The lower half of a drone's equipment pod holds a slide-in battery and several boards, and takes the landings. x is forward and y to the left, both from the pod's centre, z from the ground; the feet are 2 mm high.

- Upper half: rim at z 23.8, 100 mm square, 30 mm corners; screw bosses on a 70 mm square.
- Battery, from the rear: body 33 wide; base 37 wide, z 3.4 to 5.3 at its edges; front at x 20; tail 46 wide behind x -40. Loads: 50 N pushing home, 50 N down on the tail, from a thumb on the latch at its end, x -63.
- Battery plug: screws at x 23, y ±10, z 7.4.
- Sensor board: screws at x ±14, y 32, z 7.4; it looks down at x 6, y 36 and x -3.5, y 37.5; 7 mm key at x -5, y 28.5.
- Video board: screws at x ±16, y -35, z 10. Card leaves at y -48, z 13.8. Fan 15 mm square at y -31.2.
- Camera: 16.4 wide, its lens swings at 12.1 mm radius about x 37.5, z 13.5.
- 50,000 a year.

One ABS moulding, 1.1 mm thick, does all of this, with its sides sloped 9 degrees so that it leaves the tool easily. Front and rear are notched for camera and battery.

The battery needs guiding both ways. Side guides leave 0.3 mm each side of the base and flare by 5.5 mm at the mouth. They turn inward at x 20.2 as the stop. Keepers hold the base down with 0.25 mm of play. Windows in the floor let the tool form their undersides, so they need no slides.

The 50 N on the tail lands on the floor's open edge, its weakest place, and with leverage. The base rests from x -34.6 forward and the front keepers end at x 13, so the edge carries 50 × 76 / 47.6 = 80 N, and these keepers hold the front down with 30 N. A shelf takes the 80 N there, and walls 1.6 mm thick, rising to z 18, carry it into the rear wall and, by a web each, to the rear screw wells.

Posts hold the boards at their heights. The floor is pierced for sensors, key, fan and battery air. Only the card's window needs a slide.

The model, in build123d:

```python
"""Pod cover."""

from functools import cache
from math import radians, tan
from build123d import *

WALL, RIB, DRAFT, BOSS_DRAFT, SHUT_DRAFT = 0.9, 1.0, 1.0, 0.6, 3.0
PLAY = 0.15
PILOT_D = 1.35
CLEAR_D = 2.0
BOSS_D = 3.4
WELL_D = 3.8
SHORT_SCREW = 5
TIP_ROOM = 0.5
POD_W = 100
POD_R = 30
POD_BOTTOM = 2
POD_SEAM = 23.8
POD_TAPER = 9
POD_BOTTOM_R = 9
CORNER_SCREWS = 70
POST_TOP = 7.4
CHASSIS_WALL, TUB_WALL, TUB_RIB = 1.0, 1.1, 1.3  # the upper half's wall, this part's wall, and the ribs of the battery's guides
FLOOR_Z = POD_BOTTOM + TUB_WALL
HEAD_W = 46
HEAD_FRONT = -40
CASE_FRONT = 20
CASE_W = 33
CASE_Z = 3.4
RUNNER = 2
RUNNER_H = 1
NOSE_IN = 3
PLUG_AT, PLUG_SCREWS = 23, 20
KEEPERS, KEEPER_L, KEEPER_RAMP, KEEPER_RISE, RAIL_Y = (-23, 6), 7, 4, 1.4, 11
FUNNEL_L, FUNNEL_OUT, SILL_L, SILL_H = 12, 5.5, 2.5, 0.9  # lead-ins at the bay's mouth
BAY_WALL, BAY_WALL_Z, BAY_R = 1.6, 18, 0.5  # the walls beside the mouth, which carry the floor there
BAY_PLAY = 0.3
BASE_TOP = CASE_Z + WALL
CAMERA_NOTCH_W, CAMERA_NOTCH_FROM = 21, 29
FLOW_Y = 32
FLOW_T = 0.8
FLOW_HOLES = 28
FLOW_EYE = (6, 4)
FLOW_RANGER = (-3.5, 5.5)
FLOW_KEY = (-5, -3.5)
VIDEO_Y = -35
VIDEO_Z = 10
VIDEO_T = 1.0
VIDEO_HOLES = 32
VIDEO_LIFT = 2
CARD_T = 0.8
CARD_LIFT = 0.3
CARD_WINDOW_W = 14
CARD_WINDOW_H = 4
SPREADER_T = 0.5
FAN_Y = -31.2
FAN_W = 15
KEY_D = 7


def slope(angle):
    return tan(radians(angle))


def square(side):
    return [(x * side / 2, y * side / 2) for x in (1, -1) for y in (1, -1)]


def pair(x, y):
    return [(x, y), (x, -y)]


def both_ends(points):
    return [(s * x, y) for s in (1, -1) for x, y in points]


def post(d, z_from, z_to, taper=0.0):
    """A round post of diameter d at z_from that widens by its taper toward z_to."""
    low, high = sorted((z_from, z_to))
    wide = d / 2 + (high - low) * slope(taper)
    if not taper:
        return Solid.make_cylinder(d / 2, high - low, Plane.XY.offset(low))
    return Solid.make_cone(*((d / 2, wide) if z_from < z_to else (wide, d / 2)), high - low, Plane.XY.offset(low))


def pilot(z_floor, z_mouth):
    """The cored hole for a thread-forming screw, 0.8 d where the screw grips."""
    return post(PILOT_D - 2 * (abs(z_mouth - z_floor) - 2.5) * slope(BOSS_DRAFT), z_floor, z_mouth, BOSS_DRAFT)


def pad(length, width, z_from, z_to, taper=BOSS_DRAFT, r=0.0):
    """A block of that size at z_from that narrows by its taper toward z_to."""
    with BuildPart() as block:
        with BuildSketch(Plane(origin=(0, 0, z_from), x_dir=(1, 0, 0), z_dir=(0, 0, 1 if z_to > z_from else -1))):
            RectangleRounded(length, width, r) if r else Rectangle(length, width)
        extrude(amount=abs(z_to - z_from), taper=taper)
    return block.part


def pod_block(width, corner_r, z_from, z_to, taper):
    return pad(width, width, z_from, z_to, taper, corner_r)


@cache
def tub_body(inset):
    with BuildPart() as body:
        add(pod_block(POD_W - 2 * inset, POD_R - inset, POD_SEAM, POD_BOTTOM + inset, POD_TAPER))
        fillet(body.edges().group_by(Axis.Z)[0], POD_BOTTOM_R - inset)
    return body.part


GUIDE_Y = CASE_W / 2 + RUNNER + BAY_PLAY
KEEPER_Z, KEEPER_W = BASE_TOP + RUNNER_H + 0.25, RUNNER
KEEPER_TOP, BAY_MOUTH = KEEPER_Z + KEEPER_RISE + 0.6, HEAD_FRONT + 0.4
CARD_Z = VIDEO_Z + SPREADER_T + VIDEO_LIFT + VIDEO_T + CARD_LIFT
FLOW_POSTS = [(x, FLOW_Y) for x in (FLOW_HOLES / 2, -FLOW_HOLES / 2)]
VIDEO_POSTS = [(x, VIDEO_Y) for x in (VIDEO_HOLES / 2, -VIDEO_HOLES / 2)]
PLUG_POSTS = pair(PLUG_AT, PLUG_SCREWS / 2)


def tub_notches():
    """The battery's mouth at the rear and the camera's at the front."""
    with BuildPart() as tool:
        with Locations((HEAD_FRONT - 20, 0)):
            add(pad(42, HEAD_W + 3, POD_SEAM + 3, POD_BOTTOM - 1, SHUT_DRAFT, 2))
        with Locations((CAMERA_NOTCH_FROM + 20, 0)):
            add(pad(40, CAMERA_NOTCH_W + 2, POD_SEAM + 3, POD_BOTTOM - 1, SHUT_DRAFT, 4))
    return tool.part


def keeper_rooms():
    """What lies under the keepers and their ramps, down through their windows in the floor."""
    top = KEEPER_Z + KEEPER_RISE
    lean = top * slope(SHUT_DRAFT + 0.5)
    with BuildPart() as rooms:
        with BuildSketch(Plane.XZ.offset(-GUIDE_Y)), Locations(*[(x, 0) for x in KEEPERS]):
            Polygon((-KEEPER_RAMP - 0.5 - lean, 0), (KEEPER_L + 0.5 + lean, 0), (KEEPER_L + 0.5, KEEPER_Z), (0, KEEPER_Z), (-KEEPER_RAMP, top), (-KEEPER_RAMP - 0.5, top), align=None)
        extrude(amount=KEEPER_W + lean)
        with BuildSketch(Plane.YZ):
            Polygon((GUIDE_Y, 0), (GUIDE_Y, top), (GUIDE_Y - KEEPER_W, top), (GUIDE_Y - KEEPER_W - lean, 0), align=None)
        extrude(amount=POD_W, both=True, mode=Mode.INTERSECT)
        mirror(about=Plane.XZ)
    return rooms.part


def card_window(depth):
    with BuildPart() as tool:
        with BuildSketch(Plane.XZ.offset(POD_W / 2 - 3.5)):
            with Locations((0, CARD_Z + CARD_T / 2)):
                RectangleRounded(CARD_WINDOW_W, CARD_WINDOW_H, 1.5)
        extrude(amount=depth, taper=-SHUT_DRAFT)
    return tool.part


def sill(low, high):
    """The floor's edge droops at the battery's mouth; this is the layer from low to high over its face."""
    with BuildPart() as layer:
        with BuildSketch(Plane.XZ):
            with Locations((HEAD_FRONT - 0.5, FLOOR_Z)):
                Polygon((0, low - SILL_H), (SILL_L, low), (SILL_L, high), (0, high - SILL_H), align=None)
        extrude(amount=GUIDE_Y + 2, both=True)
    return layer.part


def guide_line(x):
    """Half the bay's width."""
    return GUIDE_Y + FUNNEL_OUT * min(1, max(0, (BAY_MOUTH + FUNNEL_L - x) / FUNNEL_L))


def bay_walls():
    """They flare to the mouth, rise from the front keepers into the rear wall, and hang the bay on the rear screws by a web each."""
    rear, mouth, throat, well = -POD_W / 2, BAY_MOUTH, BAY_MOUTH + FUNNEL_L, CORNER_SCREWS / 2
    inner = [(rear, GUIDE_Y + FUNNEL_OUT), (mouth, GUIDE_Y + FUNNEL_OUT), (throat, GUIDE_Y), (KEEPERS[1], GUIDE_Y)]
    with BuildPart() as walls:
        with BuildSketch(Plane.XY.offset(FLOOR_Z - 0.2)) as plan:
            Polygon(*inner, *[(x + 0.3, y + BAY_WALL) for x, y in reversed(inner)], align=None)
            with Locations((-well, guide_line(-well) + BAY_WALL / 2)):
                Rectangle(BAY_WALL, well - guide_line(-well) - BAY_WALL / 2, align=(Align.CENTER, Align.MIN))
            fillet([v for v in plan.vertices() if mouth <= v.X < throat + 1 and v.Y < well - 1], BAY_R + 0.1)
        extrude(amount=BAY_WALL_Z - FLOOR_Z + 0.2, taper=BOSS_DRAFT)
        with BuildSketch(Plane.XZ):
            Polygon((rear, 0), (KEEPERS[1] + 1, 0), (KEEPERS[1] + 1, KEEPER_TOP), (throat, BAY_WALL_Z), (rear, BAY_WALL_Z), align=None)
        extrude(amount=-POD_W / 2, mode=Mode.INTERSECT)
        add(tub_body(WALL / 2), mode=Mode.INTERSECT)
        mirror(about=Plane.XZ)
    return walls.part


def battery_bay():
    """Guides that turn in as the pack's stop, rails to slide on, a shelf that takes the thumb on the latch, and keepers over the runners."""
    mouth, throat, stop = BAY_MOUTH, BAY_MOUTH + FUNNEL_L, CASE_FRONT + 0.2
    with BuildPart() as shelf:
        with BuildSketch(Plane.XY.offset(FLOOR_Z)):
            Polygon((mouth, RAIL_Y), (throat - 1, RAIL_Y), (throat - 1, guide_line(throat - 1) + BAY_WALL / 2), (mouth, guide_line(mouth) + BAY_WALL / 2), align=None)
        extrude(amount=CASE_Z - FLOOR_Z)
        with BuildSketch(Plane.XZ):
            Polygon((mouth + SILL_L, FLOOR_Z), (throat, FLOOR_Z), (throat, CASE_Z), (mouth + 2 * SILL_L, CASE_Z), align=None)
        extrude(amount=-POD_W / 2, mode=Mode.INTERSECT)
    with BuildPart() as side:
        with BuildSketch(Plane.XY.offset(FLOOR_Z - 0.2)):
            Polygon((throat + 0.5, GUIDE_Y), (stop, GUIDE_Y), (stop, CASE_W / 2 - NOSE_IN), (stop + TUB_RIB, CASE_W / 2 - NOSE_IN),
                    (stop + TUB_RIB, GUIDE_Y + TUB_RIB), (throat + 0.5, GUIDE_Y + TUB_RIB), align=None)
        extrude(amount=KEEPER_Z + 0.5 - FLOOR_Z + 0.2)
        add(shelf.part)
        with BuildSketch(Plane.XZ.offset(-RAIL_Y)):
            Polygon((mouth + SILL_L, FLOOR_Z), (CASE_FRONT - 2, FLOOR_Z), (CASE_FRONT - 2, CASE_Z), (mouth + 2 * SILL_L, CASE_Z), align=None)
        extrude(amount=TUB_RIB / 2, both=True)
        for x in KEEPERS:
            with Locations((x + (KEEPER_L - KEEPER_RAMP) / 2, GUIDE_Y + (TUB_RIB - KEEPER_W) / 2)):
                add(pad(KEEPER_L + KEEPER_RAMP, KEEPER_W + TUB_RIB, KEEPER_Z, KEEPER_TOP, DRAFT))
        mirror(about=Plane.XZ)
    return side.part


with BuildPart() as ribs:
    for turn in (0, 180):
        with Locations(Rot(0, 0, turn)), Locations(*[(x, POD_W / 2 - 1.8) for x in (15, -15)]):
            add(pad(RIB + 0.75, 4, POD_BOTTOM, POD_SEAM + 1))
    with Locations(*square(CORNER_SCREWS)):
        add(post(WELL_D + 2 * TUB_WALL, POD_SEAM, POD_BOTTOM, BOSS_DRAFT))
    add(tub_body(WALL / 2), mode=Mode.INTERSECT)
with BuildPart() as cover:
    add(tub_body(0))
    add(tub_body(TUB_WALL), mode=Mode.SUBTRACT)
    add(ribs.part)
    add(bay_walls())
    fillet([e for e in cover.edges(Select.NEW) if abs((e @ 0.5).Y) > guide_line((e @ 0.5).X) + BAY_WALL * 0.8 and (e @ 0.5).Z < BAY_WALL_Z - 0.1], BAY_R)
    with Locations(*[(x, s * (POD_W / 2 - CHASSIS_WALL - PLAY - 1)) for x in (15, -15) for s in (1, -1)]):  # these locate the upper half sideways
        add(pad(RIB + 0.25, 2, POD_SEAM - 0.5, POD_SEAM + 1.5, 0))
    with Locations(*square(CORNER_SCREWS)):
        add(post(WELL_D, POD_SEAM - WALL, 0, BOSS_DRAFT), mode=Mode.SUBTRACT)
        add(post(CLEAR_D + 0.2, 0, POD_SEAM), mode=Mode.SUBTRACT)
    add(battery_bay())
    add(keeper_rooms(), mode=Mode.SUBTRACT)
    add(sill(-TUB_WALL, 0))
    add(sill(0, 2), mode=Mode.SUBTRACT)
    add(post(2.6, POD_BOTTOM - SILL_H, POD_BOTTOM, 10))  # the stub of the sprue
    with Locations(*FLOW_POSTS, *PLUG_POSTS):
        add(post(BOSS_D, POST_TOP, FLOOR_Z - WALL / 2, BOSS_DRAFT))
        add(pilot(POST_TOP - SHORT_SCREW + FLOW_T - TIP_ROOM, POST_TOP), mode=Mode.SUBTRACT)
    with Locations(*VIDEO_POSTS):
        add(post(BOSS_D, VIDEO_Z, FLOOR_Z - WALL / 2, BOSS_DRAFT))
        add(pilot(FLOOR_Z, VIDEO_Z), mode=Mode.SUBTRACT)
    with Locations(*both_ends([(FAN_W / 2 + PLAY + RIB / 2, FAN_Y)]), Pos(0, FAN_Y + FAN_W / 2 + PLAY + RIB / 2) * Rot(0, 0, 90)):  # these locate the fan
        add(pad(RIB, 8, FLOOR_Z, FLOOR_Z + 1, 10))
    add(card_window(4), mode=Mode.SUBTRACT)
    with BuildSketch():
        with Locations((0, FLOW_Y)):
            with Locations(FLOW_EYE):
                Circle(3.5)
            with Locations(FLOW_RANGER):
                RectangleRounded(7.5, 5, 1.5)
            with Locations(FLOW_KEY):
                Circle(KEY_D / 2 + PLAY)
        with Locations((0, FAN_Y)), GridLocations(3.4, 0, 4, 1):  # the fan's inlet
            SlotOverall(FAN_W - 2, 2.2, rotation=90)
        with GridLocations(4.5, 0, 7, 1), Locations((-20, 0)):  # air for the battery
            SlotOverall(18, 3, rotation=90)
    extrude(amount=FLOOR_Z + 0.5, mode=Mode.SUBTRACT)
    add(tub_notches(), mode=Mode.SUBTRACT)

result = cover.part
```
